Wheel of a pool robot, driven from inside its own rim. Datum: the axle, with z = 0 at the tyre's inner edge and z outward.

- Fixed 12 mm axle. Two flanged plain bushes, 14 mm outside and 12 long, have their flanges at z = -6 and 22.
- A 20-tooth pinion, module 1.5, 20°, turns 60 mm from the axle at z = 0.5 to 8.5, and must be slowed 5 to 1. Its end screw reaches z = 15.1.
- Rubber tyre: bore 174.3 mm; its lip wraps the rim's outer edge at z = 32, with four keys 6 mm wide and 2.8 deep.
- A cover rests at z = 25 and snaps in by a bead 155 mm across, just under z = 22.
- Screws with 8 mm heads behind the wheel, 55 mm from the axle, must be reached through it.
- 7.5 N m at stall, 58 N of weight, 22 rpm.
- Sandy, chlorinated water; no trapped air.
- 80,000 a year.

Five to one on a 20-tooth pinion means a ring of 100 internal teeth, and moulding it into the wheel saves a part and a joint. Acetal gives good teeth and doesn't swell. A stall puts 7.5 N m / 75 mm = 100 N on a tooth, about 30 MPa over the 7 mm that engage. Behind the tooth gaps stand 3 mm of ring.

The web lies at z = 17, which clears the pinion's screw by 1.9 mm. It is 2.5 mm thick, with eight spokes on its outside. Eight holes of 10 mm at 55 mm radius let a driver through, but not all of the air out: they end 60 mm from the axle and the room behind the cover reaches 77 mm, so alone they would leave a bubble up to 17 mm high at its top. The groove between collar and rim is all but shut by the tyre's lip, and would hold air too. So the floor at z = 9.5 to 12 has four slots at 75.1 mm radius, 4 mm wide and 14 mm long, and between them four holes of 4 mm at 82.3 mm radius. Each slot opens three tooth gaps, whose bottoms lie at 76.9 mm, and the holes reach 84.3 mm in a groove that ends at 84.6 mm. That leaves less than 1 mm above either, and the air gets out as the turning wheel brings them to the top. The slots take 56 of the 472 mm round the floor; the teeth's 30 MPa doesn't count on its support.

The hub's bore is 13.94 mm, so the bushes press in by 0.06, over a lead-in at each end. Outside the ring a second wall carries the tyre at 174.4 mm and has four notches for its keys. On the outer side a collar ends at z = 25 as the cover's seat, with a 0.7 mm bead inside that the cover snaps behind.

CAD program (CadQuery, mm):

```python
"""Wheel. z = 0 at the tyre's inner edge."""

import math
import cadquery as cq

WALL = 2.5
DRAFT = 1.0
PIN_DRAFT = 0.6
CORNER, ROOT = 1.2, 0.6  # inside radii between walls, and at the roots of ribs
AXLE_Y, AXLE_Z = 108.5, 95
TYRE_BORE_R = 87.2
WAIST_SCREWS = [(-AXLE_Y, 150), (AXLE_Y, 150)]  # behind the wheels
MODULE, BACKLASH, FACE = 1.5, 0.25, 8
RING_TEETH = 100
HUB_FROM = -6
HUB_TO = 22


def polar(radius, angle):
    return radius * math.cos(math.radians(angle)), radius * math.sin(math.radians(angle))


def turned(profile):
    """A section of (radius, height) points revolved about z; a third value rounds that corner."""
    points = [point[:2] for point in profile]
    section = cq.Sketch().polygon([*points, points[0]])
    for r, z, rounding in (point for point in profile if len(point) == 3):
        section = section.reset().vertices(cq.selectors.NearestToPointSelector((r, z, 0))).fillet(rounding)
    return cq.Workplane("XZ").placeSketch(section.reset()).revolve(360, (0, 0), (0, 1))


def teeth(count):
    """Involute outline of the opening of a ring, with a gap on +x, around a circle that spares the hub."""
    pitch, pressure = MODULE * count / 2, math.radians(20)
    base = pitch * math.cos(pressure)
    root, tip = pitch - 0.9 * MODULE, pitch + 1.25 * MODULE
    thick = math.pi * MODULE / 2 + BACKLASH / 2

    def roll(r):
        a = math.acos(base / r)
        return math.tan(a) - a

    def half(r):
        return math.degrees(thick / 2 / pitch + roll(pitch) - roll(r))

    middle = (root + tip) / 2
    outline = cq.Workplane("XY").circle(60).moveTo(*polar(root, -half(root)))
    for k in range(count):
        at = 360 * k / count
        outline = (
            outline.threePointArc(polar(middle, at - half(middle)), polar(tip, at - half(tip)))
            .lineTo(*polar(tip, at + half(tip)))
            .threePointArc(polar(middle, at + half(middle)), polar(root, at + half(root)))
        )
        if k < count - 1:
            outline = outline.lineTo(*polar(root, at + 360 / count - half(root)))
    return outline.close()


GATE_PADS = (60, 180, 300)
HUB_BORE_R, WEB_Z, SPOKES, WEB_HOLE, WEB_HOLE_R, WHEEL_GATE_R = 6.97, 17, 8, 10, WAIST_SCREWS[0][1] - AXLE_Z, 11.7
RING_FROM, RIM_BORE_R, RIM_TO, SNAP_R, SNAP_Z, SNAP_BEAD, KEYS = 1.5, 84.8, 32, 77.6, 22, 0.7, 4
AIR_WAYS, AIR_SLOT_R, AIR_SLOT_W, AIR_SLOT_LONG, AIR_HOLE_R, AIR_HOLE = 4, 75.1, 4, 14, 82.3, 4  # in the floor between web and rim


def bush_seats():
    """From each end a lead-in and the bush's seat; between them the bore narrows to where the mould's pins meet."""
    half = [(0, 0), (HUB_BORE_R + 0.4, 0), (HUB_BORE_R, 1.4), (HUB_BORE_R, 11.2)]
    return turned([*((r, HUB_FROM + z) for r, z in half), (HUB_BORE_R - 0.2, (HUB_FROM + HUB_TO) / 2), *((r, HUB_TO - z) for r, z in half[::-1])])


step = RING_FROM + FACE
wheel = turned([
    (0, HUB_FROM), (9.8, HUB_FROM), (10.1, WEB_Z, CORNER), (68, WEB_Z, CORNER), (70.5, step), (73, step), (73, RING_FROM), (80, RING_FROM),
    (80.1, step, CORNER), (RIM_BORE_R - 0.2, step, CORNER), (RIM_BORE_R - 0.1, RING_FROM),
    (TYRE_BORE_R, RING_FROM), (TYRE_BORE_R + 0.1, step), (TYRE_BORE_R - 0.15, RIM_TO), (RIM_BORE_R, RIM_TO), (RIM_BORE_R - 0.25, step + WALL, CORNER),
    (SNAP_R + 2.4, step + WALL, CORNER), (SNAP_R + 2.2, SNAP_Z + 3), (SNAP_R + 0.3, SNAP_Z + 3), (SNAP_R - SNAP_BEAD, SNAP_Z + 0.8),
    (SNAP_R - SNAP_BEAD, SNAP_Z + 0.1), (SNAP_R, SNAP_Z), (SNAP_R - 0.15, step + WALL, CORNER),
    (72.3, step + WALL, CORNER), (69.8, WEB_Z + WALL), (10, WEB_Z + WALL), (9.9, HUB_TO), (0, HUB_TO),
])
wheel = wheel.cut(teeth(RING_TEETH).extrude(step, combine=False))

pad = (
    cq.Workplane(cq.Plane((WHEEL_GATE_R - 0.7, 0, WEB_Z), (1, 0, 0), (0, 0, -1)))
    .placeSketch(cq.Sketch().rect(4.6, 3).vertices().fillet(1).reset())
    .extrude(WEB_Z - HUB_FROM, taper=PIN_DRAFT)
)
for angle in GATE_PADS:
    wheel = wheel.union(pad.rotate((0, 0, 0), (0, 0, 1), angle))  # they take the gates
# the upright corners between pads and hub; the seam of the hub lies at y = 0
wheel = (
    wheel.edges()
    .filter(lambda e: e.BoundingBox().zlen > 20 and math.hypot(e.Center().x, e.Center().y) < 10.5 and abs(e.Center().y) > 0.1)
    .fillet(ROOT)
)
wheel = wheel.cut(bush_seats())

spokes = (
    cq.Workplane("XY", origin=(0, 0, WEB_Z + WALL))
    .polarArray(39, 0, 360, SPOKES)
    .rect(60, 1.6)
    .extrude(HUB_TO - WEB_Z - WALL, taper=DRAFT)
)
wheel = wheel.union(spokes)
# the feet of spokes and hub on the web
wheel = wheel.edges(
    cq.selectors.BoxSelector((-69.4, -69.4, WEB_Z + WALL - 0.1), (69.4, 69.4, WEB_Z + WALL + 0.1), boundingbox=True)
).fillet(ROOT)

# they let out the air up to their own height, and a driver through to the screws behind the wheel
wheel = wheel.cut(
    cq.Workplane("XY", origin=(0, 0, WEB_Z))
    .polarArray(WEB_HOLE_R, 180 / SPOKES, 360, SPOKES)
    .circle(WEB_HOLE / 2)
    .extrude(WALL)
)
# for the tyre's keys
wheel = wheel.cut(
    cq.Workplane("XY", origin=(0, 0, RIM_TO))
    .polarArray(RIM_BORE_R + 1, 0, 360, KEYS)
    .rect(6, 6.4)
    .extrude(-3)
)
# they let the air behind the cover out through the tooth gaps
wheel = wheel.cut(
    cq.Workplane("XY", origin=(0, 0, step))
    .polarArray(AIR_SLOT_R, 0, 360, AIR_WAYS)
    .rect(AIR_SLOT_W, AIR_SLOT_LONG)
    .extrude(WALL + CORNER)
    .edges("|Z")
    .fillet(1)
)
# and these the air under the tyre's lip
wheel = wheel.cut(
    cq.Workplane("XY", origin=(0, 0, step - CORNER))
    .polarArray(AIR_HOLE_R, 180 / AIR_WAYS, 360, AIR_WAYS)
    .circle(AIR_HOLE / 2)
    .extrude(WALL + 2 * CORNER)
)

result = wheel
```
